We need a sprung charging contact for a docking station, two per station, 100,000 a year. A robot backs onto it several times a day in a damp bay, and it passes 2.25 A at 20 V.

Datum is the centre of the touching face at rest, with depth measured backward. The face is 6 mm wide and 12 mm high. It slides in a window of 6.6 x 12.6 mm in a plate whose front is at depth 7. The plate's back, at depth 14.5, must stop the contact from falling out; the hollow there is 16 mm high. Rear stops allow 4 mm of travel.

A coil spring, 5 mm outside, pushes on the back of the face with 1 to 2 N from a seat at depth 22.5. The lead has a flag receptacle for a 4.8 x 0.5 mm tab. It stays behind the spring's seat, so the tab must pass back through a notch 6.4 mm wide that begins 9.5 mm above centre. The tab should end at depth 33.

One strip can be face, stop and terminal, which leaves no joint between face and tab. At 100,000 a year a progressive die suits it. Phosphor bronze 0.5 mm thick bends well and conducts, and nickel plating protects it in the damp bay.

The strip is bent into a hat, 6 mm wide. Its face is 12 mm high with 1.5 mm inside bends, which lead it over the robot's pad. Two legs run back to depth 14.5. There 5 mm flanges turn outward to 22 mm overall and catch behind the 16 mm hollow. The spring sits between the legs.

The upper flange turns back again and runs on to depth 33. Its last 7 mm narrow to the 4.8 mm tab, with a 1.4 mm hole for the receptacle's detent. Beside that hole the section is 3.4 × 0.5 = 1.7 mm², so 2.25 A gives 1.3 A/mm², which causes little heating.

The part in CadQuery (millimetres):

```python
"""Contact. A hat of strip: its face lies on z = 0, its flanges stop on the panel's back, and the upper one runs on into the tab for the lead."""

import cadquery as cq

BAY_BACK = 230.5
CONTACT_TIP = 216
CONTACT_FACE = (6, 12)
CONTACT_T = 0.5
CONTACT_R = 1.5
CONTACT_FLANGE = 5
TAB_W = 4.8
TAB_L = 7
TAB_END = 249
TAB_HOLE = (1.4, 3.4)

t, half, depth, end = CONTACT_T, CONTACT_FACE[1] / 2, BAY_BACK - CONTACT_TIP, TAB_END - CONTACT_TIP
outer, inner, tip, edge = CONTACT_R + t, CONTACT_R, half + CONTACT_FLANGE, CONTACT_FACE[0] / 2
front, back = [(half, 0), (half, depth)], [(half - t, depth + t), (half - t, t)]
upper = front + [(tip, depth), (tip, end), (tip - t, end), (tip - t, depth + t)] + back
lower = front + [(tip, depth), (tip, depth + t)] + back
contact = (
    cq.Workplane("YZ")
    .polyline(upper + [(-y, z) for y, z in lower[::-1]])
    .close()
    .extrude(edge, both=True)
)

# The bends: the inside of each first, then the outside
inside = [(half - t, t), (t - half, t), (half, depth), (-half, depth), (tip - t, depth + t)]
outside = [(half, 0), (-half, 0), (half - t, depth + t), (t - half, depth + t), (tip, depth)]
for corners, radius in ((inside, inner), (outside, outer)):
    for y, z in corners:
        contact = contact.edges(cq.selectors.NearestToPointSelector((0, y, z))).fillet(radius)

# The tab: narrowed on both sides, with a hole for the lead
tab = cq.Workplane("XZ", origin=(0, tip + 1, end))
notch_x = (TAB_W / 2 + edge + 1) / 2
notches = (
    tab.pushPoints([(side * notch_x, (1 - TAB_L) / 2) for side in (-1, 1)])
    .rect(edge + 1 - TAB_W / 2, TAB_L + 1)
    .extrude(2)
)
hole = tab.center(0, -TAB_HOLE[1]).circle(TAB_HOLE[0] / 2).extrude(2)

result = contact.cut(notches).cut(hole)
```
